This is the operating face of a lifter's electrical cabinet. It comes off for service. Places are x from the middle and height above the cabinet's floor; depth counts back from the face.

- Hood over it: 471 wide and 345 high inside.
- Floor: M6 screws from below at x = -200, -40 and 200, depth 14.
- Two flat braces hold the sides with M5 studs at height 312, depth 14. They also lie on the base's side lips, whose inner faces are at x = ±232.5.
- Main switch at (0, 298) and lamp at (0, 169): standard 22.3 holes, keyed upward, notch 3.2 wide, 24.1 over all.
- Gauge at (118, 169): body 66, three M4 on radius 39.
- Alarm at (-118, 169): window 98 x 72, M4 at 120 x 56.
- Glued signs need a flat face.
- It is pushed whenever the switch is turned. 100 a year.

A flat sheet would drum under the switch, and would have nothing to screw to. So the panel is a tray: 2 mm DC01, cut by laser with all its holes, with four lips bent back by 24.

It is 469 wide and 344.5 high, which leaves 1 a side and 0.5 above inside the hood. With 2 mm sheet, the side lips' inner faces then fall at 232.5, level with the base's lips, so each brace lies flat across both.

The bottom lip has three 8.75 holes for M6 clinch nuts, so that nobody has to hold a nut inside. Each side lip has a 5 mm hole for a clinch stud.

The gauge's hole is 67, half a millimetre round its body. The M4 holes are 4.5. At the corners the lips stop short of each other, so that the bends do not run together.

The model, in CadQuery:

```python
"""Front panel."""

from math import cos, radians, sin
import cadquery as cq

M5 = (5, 0.8)
CLEARANCE = {3: 3.4, 4: 4.5, 5: 5.5, 6: 6.6, 8: 9, 10: 11, 18: 19, 20: 21}
PLAY = 0.5  # above the panel, under the hood
BEAM_H = 120
BEAM_Z = 315
BEAM_TOP = BEAM_Z + BEAM_H / 2
BAR_T = 10
DEVICE_HOLE, DEVICE_NOTCH_W, DEVICE_OVER_NOTCH = 22.3, 3.2, 24.1  # IEC 60947-5-1
CAB_W, CAB_D, CAB_H, CAB_T, CAB_R = 475, 420, 350, 2, 2
CAB_Z = BEAM_TOP + BAR_T
BASE_T = 3
PANEL_LIP = 24
FLOOR_Z = CAB_Z + BASE_T
PANEL_SCREW_XS, PANEL_SCREW_Y = (-200, -40, 200), 196
PANEL_TOP_Z = 700  # where two braces hold the side lips
FRONT_PLAY = BASE_T - CAB_T  # a side: the front panel's lips lie flush inside with the base's
SWITCH_AT, LAMP_AT, GAUGE_AT, ALARM_AT = (0, 686), (0, 557), (118, 557), (-118, 557)  # x, z
GAUGE_D = 66
GAUGE_SCREW_R = 39
ALARM_WINDOW = (98, 72)
ALARM_SCREWS = (120, 56)
CLINCH_HOLE = 8.75


def holes(d, places, plane="XY"):
    return cq.Workplane(plane).pushPoints(places).circle(d / 2)


def channel(w, h, t, r, plane):
    """Sheet bent to a U: outside sizes, the back on the plane's x axis, inside radius r."""
    outer = r + t
    return (
        cq.Workplane(plane)
        .moveTo(-w / 2, h)
        .lineTo(-w / 2, outer)
        .tangentArcPoint((outer, -outer))
        .lineTo(w / 2 - outer, 0)
        .tangentArcPoint((outer, outer))
        .lineTo(w / 2, h)
        .lineTo(w / 2 - t, h)
        .lineTo(w / 2 - t, outer)
        .tangentArcPoint((-r, -r))
        .lineTo(outer - w / 2, t)
        .tangentArcPoint((-r, r))
        .lineTo(t - w / 2, h)
        .close()
    )


def corners(dx, dy, about=(0, 0)):
    return [(about[0] + i * dx / 2, about[1] + j * dy / 2) for i in (-1, 1) for j in (-1, 1)]


def thirds(r, about=(0, 0)):
    return [(about[0] + r * sin(radians(a)), about[1] + r * cos(radians(a))) for a in (0, 120, 240)]


PANEL_FACE = cq.Plane.named("XZ", origin=(0, 0, -FLOOR_Z))  # places on a panel are the machine's x and z


def cabinet_panel(play, side_hole):
    """A tray that stands on the floor at z = 0, its face on y = 0 and its four lips toward +y."""
    width, height, corner = CAB_W - 2 * CAB_T - 2 * play, CAB_H - BASE_T - CAB_T - PLAY, CAB_T + CAB_R + 0.5
    middle = (0, 0, height / 2)
    sides = channel(width, PANEL_LIP, CAB_T, CAB_R, cq.Plane.named("XY", origin=middle))
    ends = channel(height, PANEL_LIP, CAB_T, CAB_R, cq.Plane.named("ZY", origin=middle))
    clinch_holes = holes(CLINCH_HOLE, [(x, CAB_D / 2 - PANEL_SCREW_Y) for x in PANEL_SCREW_XS])  # M6 clinch nuts
    side_holes = holes(side_hole, [(CAB_D / 2 - PANEL_SCREW_Y, PANEL_TOP_Z - FLOOR_Z)], "YZ")
    return (
        sides.extrude(height / 2 - corner, both=True)
        .union(ends.extrude(width / 2 - corner, both=True))
        .cut(clinch_holes.extrude(CAB_T))
        .cut(side_holes.extrude(CAB_W, both=True))
    )


notch_h = DEVICE_OVER_NOTCH - DEVICE_HOLE / 2
notches = (
    cq.Workplane(PANEL_FACE)
    .pushPoints([(x, z + notch_h / 2) for x, z in (SWITCH_AT, LAMP_AT)])
    .rect(DEVICE_NOTCH_W, notch_h)
    .extrude(-CAB_T)
)
alarm_window = (
    cq.Workplane(PANEL_FACE)
    .pushPoints([ALARM_AT])
    .rect(*ALARM_WINDOW)
    .extrude(-CAB_T)
    .edges("|Y")
    .fillet(2)
)
screws = corners(*ALARM_SCREWS, ALARM_AT) + thirds(GAUGE_SCREW_R, GAUGE_AT)

panel = (
    cabinet_panel(FRONT_PLAY, M5[0])
    .cut(holes(DEVICE_HOLE, [SWITCH_AT, LAMP_AT], PANEL_FACE).extrude(-CAB_T))
    .cut(notches)
    .cut(holes(GAUGE_D + 1, [GAUGE_AT], PANEL_FACE).extrude(-CAB_T))
    .cut(alarm_window)
    .cut(holes(CLEARANCE[4], screws, PANEL_FACE).extrude(-CAB_T))
)

result = panel
```
